Design the base of a benchtop microplate washer; it carries the mechanism and roofs the 230 V supply. A hand leans on it with 100 N; salt buffer wets it. Positions are x/y from the front's middle, heights from the bench, in mm.

- Room 430 x 500; deck top at 76; floor plate at 7, M4 at ±180/60, 208, 356.
- Chassis, M4: -120/171.5, -10/171.5, 160/171.5, -120/382, -10/382, 100/382. Motors hang through x -183 to 130, y 178 to 268.
- Tub body 118.7 x 80.7 at 100.25/61.
- Brackets, M4: -150/397.6, -75/397.6, 101/398.6, 119/398.6; M3: -179/38, -179/48. Cover, M4: 165/143.5.
- Mains partition, M4: -140/295, -15/295, 110/295.
- Rear: C14 body 47.4 x 27.4, x -140, height 40 (M3: 20/60); supply top 61.5, M4 at x -47/110, heights 18/55; earths x -92, heights 24/46.
- Shield studs, M5: x 40.5/163.5, height 50.

Under 2 kg; 500 a year.

The base has to hold everything in place, weigh under 2 kg and keep spills off the mains side. I fold the deck, four walls and two lips from one 2 mm sheet of 5052 aluminium, laser-cut and powder-coated. Its 484 cm3 weigh about 1.3 kg; in steel they would weigh 3.8 kg. At 500 a year, folding also saves a casting tool. Inside the rear wall the coat is masked 12 mm across round each of the two earth studs, so that the earth terminals bond to bare metal.

The deck measures 388 x 416 mm and has two large openings: 119.4 x 81.4 mm for the tub, with about 0.35 mm of play all round, and 313 x 90 mm for the motors. Behind y 268 it is a closed roof, and its M4 nuts are blind, so no screw hole leads down to the supply. These nuts hang to 65 mm above the bench, 3.5 mm over the supply.

Lips 22 mm wide turn inwards at the foot of the side walls and carry the floor's nuts. Front and rear walls lap the side walls' edges with a 0.3 mm gap.

The model, in FreeCAD:

```python
"""Base."""

import FreeCAD as App
import Part
from FreeCAD import Vector

UP = Vector(0, 0, 1)
DOWN = Vector(0, 0, -1)
RIGHT = Vector(1, 0, 0)
FRONT = Vector(0, -1, 0)
BACK = Vector(0, 1, 0)
BOTH = (-1, 1)
CLINCH_HOLE = {3: 4.2, 4: 5.4}


def level(places, z):
    return [Vector(p[0], p[1], z) for p in places]


WIDTH, DEPTH, SKIRT, DECK = 388, 416, 7, 76
SHEET, BEND_R, LIP, SEAM = 2, 2, 22, 0.3
TOWER_X = 102
STUD_PLACES = [Vector(TOWER_X + s * 61.5, 0, 50) for s in BOTH]
SUPPLY_SCREWS = [Vector(x, DEPTH, z) for x in (-47, 110) for z in (18, 55)]
INLET = Vector(-140, DEPTH, 40)
INLET_SCREWS = [Vector(0, 0, s * 20) for s in BOTH]
WALL_STUDS = [Vector(-92, DEPTH, z) for z in (46, 24)]
FLOOR_SCREWS = [(s * 180, y) for s in BOTH for y in (60, DEPTH / 2, DEPTH - 60)]
BAY = ((-183, 130), (178, 268))  # for the motors; behind it the deck is a closed roof over the mains parts
MAINS_Y = 306
DECK_STUDS = [(x, MAINS_Y - 11) for x in (-140, -15, 110)]
WALL = 3.5
REAR_Y = 414.5
HOOD_REAR_Y = 413.5
TOWER_SCREW, HOOD_SCREW, TAB_SCREW = (110, 84), (-160, 84), (165, 143.5)
TOWER_SCREW = (TOWER_X, TOWER_SCREW[1])
STOP_T = 3
ANGLE_GAP = WALL + 0.4
CARRIER = Vector(-93, 61, 101)
PIVOT = (-72, -38.5)
LEVER_GAP = 0.2
LEVER = CARRIER + Vector(*PIVOT, LEVER_GAP)
LEVER_STOP = Vector(LEVER.x - 23 - STOP_T, 43, DECK)
STOP_SCREWS = [Vector(12, s * 5, 0) for s in BOTH]
CHASSIS_SCREWS = [(-120, 171.5), (-10, 171.5), (160, 171.5), (-120, 382), (-10, 382), (100, 382)]
PAIR = -3.5
TUB = Vector(TOWER_X + PAIR / 2, CARRIER.y, DECK)
TUB_IN = (114, 76)
TUB_WALL = 2.5


def drill(places, way, d):
    """Drills through the sheet, from the mouths of the holes."""
    return [Part.makeCylinder(d / 2, SHEET, p, way) for p in places]


def block(x, y, z, r=0, along=UP):
    """A box between two x, two y and two z, with its corners along one direction rounded to r."""
    box = Part.makeBox(x[1] - x[0], y[1] - y[0], z[1] - z[0], Vector(x[0], y[0], z[0]))
    if not r:
        return box
    edges = [e for e in box.Edges
             if (e.Vertexes[1].Point - e.Vertexes[0].Point).cross(along).Length < 1e-6]
    return box.makeFillet(r, edges)


def span(size, middle=0):
    return middle - size / 2, middle + size / 2


def angle_screws(screw, ends, rear_y):
    return [(screw[0] + x, rear_y - ANGLE_GAP - 12) for x in ends]


HOOD_ANGLE_SCREWS = angle_screws(HOOD_SCREW, (10, 85), HOOD_REAR_Y)
TOWER_ANGLE_SCREWS = angle_screws((110, 84), (-9, 9), REAR_Y)
DECK_NUTS = [*CHASSIS_SCREWS, *HOOD_ANGLE_SCREWS, *TOWER_ANGLE_SCREWS, TAB_SCREW]
STOP_NUTS = [LEVER_STOP + p for p in STOP_SCREWS]
INLET_NUTS = [INLET + p for p in INLET_SCREWS]

side, corner = WIDTH / 2, SHEET + BEND_R

# deck, sides and lips
sides = block(span(WIDTH), (corner, DEPTH - corner), (SKIRT, DECK), corner, BACK)
sides = sides.cut(block(span(WIDTH - 2 * SHEET), (0, DEPTH), (SKIRT + SHEET, DECK - SHEET), BEND_R, BACK))
sides = sides.cut(block(span(WIDTH - 2 * LIP), (0, DEPTH), (SKIRT - 1, SKIRT + SHEET + 1)))

# deck, front and rear, open at the bottom
low = SKIRT - 2 * corner
ends = block(span(WIDTH - 2 * corner), (0, DEPTH), (low, DECK), corner, RIGHT)
ends = ends.cut(block(span(WIDTH), (SHEET, DEPTH - SHEET), (low, DECK - SHEET), BEND_R, RIGHT))
ends = ends.cut(block(span(WIDTH), (-1, DEPTH + 1), (low - 1, SKIRT)))

walls = []
for y in (SHEET / 2, DEPTH - SHEET / 2):  # the walls lap at the corners
    walls.append(block(span(WIDTH), span(SHEET, y), (SKIRT, DECK - corner)))
for s in BOTH:
    walls.append(block(span(SHEET, s * (side - SHEET / 2)), (SHEET + SEAM, DEPTH - SHEET - SEAM),
                       (SKIRT + corner, DECK - corner)))
base = sides.multiFuse([ends, *walls]).removeSplitter()

through = (DECK - SHEET, DECK)
openings = [
    block(span(TUB_IN[0] + 2 * TUB_WALL + 0.4, TUB.x), span(TUB_IN[1] + 2 * TUB_WALL + 0.4, TUB.y), through, 6),
    block(*BAY, through, 6),
    block(span(48, INLET.x), (DEPTH - SHEET, DEPTH), span(28, INLET.z)),  # IEC inlet module
]
holes = [
    *drill(level(DECK_NUTS, DECK), DOWN, CLINCH_HOLE[4]),
    *drill(STOP_NUTS, DOWN, CLINCH_HOLE[3]),
    *drill(level(FLOOR_SCREWS, SKIRT), UP, CLINCH_HOLE[4]),
    *drill(STUD_PLACES, BACK, 5.5),
    *drill(SUPPLY_SCREWS, FRONT, 4.5),
    *drill(INLET_NUTS, FRONT, CLINCH_HOLE[3]),
    *drill(WALL_STUDS, FRONT, 4),
    *drill(level(DECK_STUDS, DECK), DOWN, 4),
]
base = base.cut(openings + holes).removeSplitter()

result = base
Part.show(result)
```
